This part carries a standing wooden figure on a shelf. Take as datum the point on its top face midway between the two legs. The leg axes are 15 mm left and right of it. Each leg ends in a 9.9 mm round tenon, 15 mm long, under a 21 mm shoulder. A toe cap, 26 mm wide, is glued flat in front of each leg and reaches 42.5 mm ahead of the datum.

Everything above weighs about 370 g, with its centre 207 mm above the top face and over the leg line. Tilted 10 degrees in any direction and let go, the figure should come back upright. The carton is 115 mm wide and 100 mm deep inside. The underside shows when the figure is picked up, so keep it clean. Dry rooms only. We need 20,000 a year.

A pine slab is cheap. It is routed from planed board, 95 × 85 × 20 mm, and drilled in the same clamping. The leg holes are 10 mm across and 15.5 mm deep, which gives the tenons glue room and leaves 4.5 mm of floor, so nothing shows below. A 1 mm countersink leads each tenon in.

The slab reaches 51.5 mm forward. After the 5 mm chamfer round the top, 4 mm of flat remains ahead of the toes. Behind, it reaches 33.5 mm.

With the slab, the centre of mass is about 189 mm above the shelf and 1 mm forward of the leg line, so the figure tips at atan(34.8 / 189) = 10.4 degrees backward. Righting is still missed: let go from about 6 degrees forward, it can rock through upright and over the rear edge. Another 10 mm behind might just cure that, which is to be tested, at the price of more board and a heavier look.

The part in OpenSCAD (millimetres):

```openscad
// Base. The origin is on the underside, 20 mm straight below the datum; the front faces -y.

$fn = 96;
eps = 0.01;

END_PLAY = 0.5;
LEAD_IN = 1;  // chamfer of a tenon and of its hole
BASE_W = 95;
BASE_D = 85;
BASE_H = 20;
BASE_CHAMFER = 5;
BASE_Y = -9;
LEG_X = 15;
TENON_D = 10;
TENON_L = 15;
LEGS = [[-LEG_X, 0], [LEG_X, 0]];
TENON_DEPTH = TENON_L + END_PLAY;

module block() {
    hull() {
        linear_extrude(BASE_H - BASE_CHAMFER)
            square([BASE_W, BASE_D], center = true);
        linear_extrude(BASE_H)
            square([BASE_W - 2 * BASE_CHAMFER, BASE_D - 2 * BASE_CHAMFER], center = true);
    }
}

// Cutter for a tenon's hole, with its mouth at z = 0
module tenon_hole() {
    translate([0, 0, -TENON_DEPTH])
        cylinder(d = TENON_D, h = TENON_DEPTH + eps);
    translate([0, 0, -LEAD_IN])
        cylinder(r1 = TENON_D / 2, r2 = TENON_D / 2 + LEAD_IN + eps, h = LEAD_IN + eps);
}

difference() {
    translate([0, BASE_Y, 0])
        block();
    for (p = LEGS)
        translate([p[0], p[1], BASE_H])
            tenon_hole();
}
```
